In a three-way vacuum ball valve, four of these rings hold and seal a polished steel ball of 64 mm diameter that turns 90° between them; 12,000 are needed a year. Measured from the ball's centre along a port, each ring sits in a 48 mm pocket that runs from 26.5 mm to a floor at 32.5 mm, with a hole of up to 36 mm in the floor, and an FKM O-ring of 39 x 3.5 mm lies behind the ring. Squeezed by 0.85 mm, that O-ring pushes with about 700 N, while the line adds at most 1 bar; the ball's 35 mm bore has a rounded lip that ends on a 38.2 mm circle, and the gas is air or nitrogen down to 1e-5 mbar at -20 to 80 °C.

One bar gives only about 126 N on the sealing band's mean circle of 40 mm, so the O-ring has to do the sealing and the ring must be free to follow it. PTFE slides on the ball without grease. It does not melt into a mould as common plastics do, so the ring is turned from tube.

The sealing band is a piece of a 32 mm radius sphere between 38.4 and 41.6 mm diameter. It starts just outside the bore's lip. Its projected area is 204 mm², which gives 700 / 204 = 3.4 MPa.

At the back, a shoulder at 29.85 mm leaves 2.65 mm for the 3.5 mm cord. A 39 mm tail keeps the cord in place and stops 0.35 mm short of the floor. Warming by 60 °C lengthens the 7.85 mm ring by about 0.06 mm, well inside that float. The outside is 47.6 mm, 0.2 mm clear all round.

CAD program (CadQuery, mm):

```python
"""Seat. Floats on its O-ring, which seals its back and follows wear, creep and cold."""

from math import sqrt
import cadquery as cq

BALL_R = 32
SEAT_BORE, SEAT_BAND, SEAT_D, SEAT_FRONT, SEAT_BACK, NOSE = 36, 38.4, 48, 24.3, 32.5, 26.5
SEAT_RING, SEAT_CORD, SEAT_SQUEEZE, SEAT_FLOAT = 39, 3.5, 0.85, 0.35  # the O-ring behind each seat presses it on with 700 N


def leg(hypotenuse, side):
    return sqrt(hypotenuse ** 2 - side ** 2)


SEAT_END, SEAT_SHOULDER, SEAT_RIM = SEAT_BACK - SEAT_FLOAT, SEAT_BACK - SEAT_CORD + SEAT_SQUEEZE, SEAT_D / 2 - 0.2
SEAT_STEP = [(SEAT_RING / 2, SEAT_END), (SEAT_RING / 2, SEAT_SHOULDER), (SEAT_RIM - 0.3, SEAT_SHOULDER), (SEAT_RIM, SEAT_SHOULDER - 0.3)]

ARC_MID = (leg(BALL_R, SEAT_FRONT) + SEAT_BAND / 2) / 2

result = (
    cq.Workplane("XZ")
    .moveTo(leg(BALL_R, SEAT_FRONT), SEAT_FRONT)
    .threePointArc((ARC_MID, leg(BALL_R, ARC_MID)), (SEAT_BAND / 2, leg(BALL_R, SEAT_BAND / 2)))
    .lineTo(SEAT_BORE / 2, NOSE + 0.5)
    .lineTo(SEAT_BORE / 2, SEAT_END)
    .polyline(SEAT_STEP, includeCurrent=True)
    .lineTo(SEAT_RIM, SEAT_FRONT)
    .close()
    .revolve(360, (0, 0, 0), (0, 1, 0))
)
```
